The 11 kV leads of a transformer's three coils rise past a wooden beam on top of the core. We need the loose half that closes on the beam from the front and holds the leads upright.

Positions count along the beam from its middle; the beam's front face is the gripping plane.
- The beam is 710 mm long and 30 mm high. Six M8 insulating bolts pass through it at mid-height, at ±70, ±170 and ±330 mm.
- Leads stand with their axes in the gripping plane. Bundles in 22 mm paper tubes are at 0 and ±284 mm; single leads in 8 mm tubes are 28 mm to either side of each bundle.
- All leads are connected before this half goes on.
- The tank's wall is 44 mm in front of the gripping plane. Bolt heads 5.3 mm high must also clear it as the core is lowered in.
- A short circuit sends peaks of less than 1 kA through the leads.
- Oil at up to 100 °C; 400 a year.

The leads are already connected at both ends, so they cannot be threaded through holes. They are laid in sideways, and this half closes over them with half-round grooves whose centres lie on the split.

It is a bar of densified wood, 710 x 30 x 18 mm, which insulates and stands hot oil. Sawing a planed bar and drilling it in a jig suits 400 a year.

Three grooves of 22 mm grip the bundles and six of 8.2 mm take the single leads. The deepest goes in 11 mm, so the 18 mm bar keeps 7 mm of wood behind it. With the bolt heads on, nearly 21 mm is left to the tank's wall.

The forces are small. At 1 kA, single leads 56 mm apart push each other with 2 x 10⁻⁷ x 1,000² / 0.056 = 3.6 N per metre. The bar only has to keep them in place.

Six 9 mm holes match the beam's M8 bolts. They lie between the lead groups and outside them, so no bolt cuts into a groove.

The part in OpenSCAD (millimetres):

```openscad
/* HV cleat cap. */

$fn = 96;

CLEAR_8 = 9;
CORE_W = 140;
LIMB_PITCH = 284;
LIMB_XS = [-LIMB_PITCH, 0, LIMB_PITCH];
CLAMP_H = 80;
CLEAT_L = 710;
CLEAT_H = (CORE_W - CLAMP_H) / 2;
CLEAT_CAP_W = 18;
CLEAT_BOLT_XS = [-330, -170, -70, 70, 170, 330];
// for one lead in its paper tube, and for six
LINE_LEAD_X = 28;
LINE_GROOVE_D = 8.2;
TAP_GROOVE_D = 22;
LEAD_GROOVES = [
    for (x = LIMB_XS, offset = [-LINE_LEAD_X, 0, LINE_LEAD_X])
        [x + offset, offset != 0 ? LINE_GROOVE_D : TAP_GROOVE_D]
];
eps = 0.1;

module bar(width, grooves) {
    difference() {
        translate([-CLEAT_L / 2, 0, 0])
            cube([CLEAT_L, width, CLEAT_H]);

        for (x = CLEAT_BOLT_XS)
            translate([x, -eps, CLEAT_H / 2])
                rotate([-90, 0, 0])
                    cylinder(h = width + 2 * eps, d = CLEAR_8);

        for (groove = grooves)
            translate([groove[0], 0, -eps])
                cylinder(h = CLEAT_H + 2 * eps, d = groove[1]);
    }
}

bar(CLEAT_CAP_W, LEAD_GROOVES);
```
